The charging socket of our pallet shuttle has to stay with the frame when the end panel comes off, so that nobody disconnects its leads. Design what holds it, 300 a year.

The frame's bulkhead is the datum. The socket is 18 wide, 36 high and 48 deep, with its face 44 mm in front of the bulkhead. Its back reaches into an opening 21 wide and 40 high on the same axis. Two 3.4 mm holes cross the socket from side to side, 18 mm in front of the bulkhead and 19 mm apart in height. The removable panel's back is 41 mm in front of the bulkhead. Plugging in pushes or pulls with about 100 N.

A single flat lug beside the socket is enough, because the socket's own cross holes take the screws. It is 3 mm DC01, laser cut and welded on edge to the bulkhead.

It stands 26 mm out: 18 to the screws and 8 beyond them, well short of the panel. It is 52 high because the opening runs along its foot for 40 mm, so 6 mm at each end lands on solid plate for the weld. If only these ends carry, a 100 N push on the socket's axis, 10.5 mm from the lug's middle, makes 1.05 N m / (12 × 3²/6) = 58 MPa. Two M3 threads in the lug save loose nuts in a cramped place. The outer corners are rounded to 4 mm for the fitters' hands.

The part in FreeCAD (millimetres):

```python
"""Socket lug. Stands on the bulkhead along x = 0, so that the end comes off without the charging leads."""

import FreeCAD as App
import Part
from FreeCAD import Vector

HALF_L = 559
SEAM_X = 515
SKIN_T = 3
PANEL_X = HALF_L - SKIN_T
CHARGE_SIZE = (18, 36)
CHARGE_SCREWS = 19
CHARGE_HOLE = (CHARGE_SIZE[0] + 3, CHARGE_SIZE[1] + 4)  # in the bulkhead
SIDES = (-1, 1)
CHARGE_PIN_X = PANEL_X - CHARGE_SCREWS - 4

length = CHARGE_PIN_X - SEAM_X + 8
width = CHARGE_HOLE[1] + 12

lug = Part.makeBox(length, width, SKIN_T, Vector(0, -width / 2, 0))
corners = [
    e for e in lug.Edges
    if abs(e.CenterOfMass.x - length) < 0.01 and abs(e.CenterOfMass.z - SKIN_T / 2) < 0.01
]
lug = lug.makeFillet(4, corners)

for s in SIDES:
    hole = Part.makeCylinder(3 / 2, SKIN_T + 2, Vector(CHARGE_PIN_X - SEAM_X, s * CHARGE_SCREWS / 2, -1))
    lug = lug.cut(hole)

result = lug
Part.show(result)
```
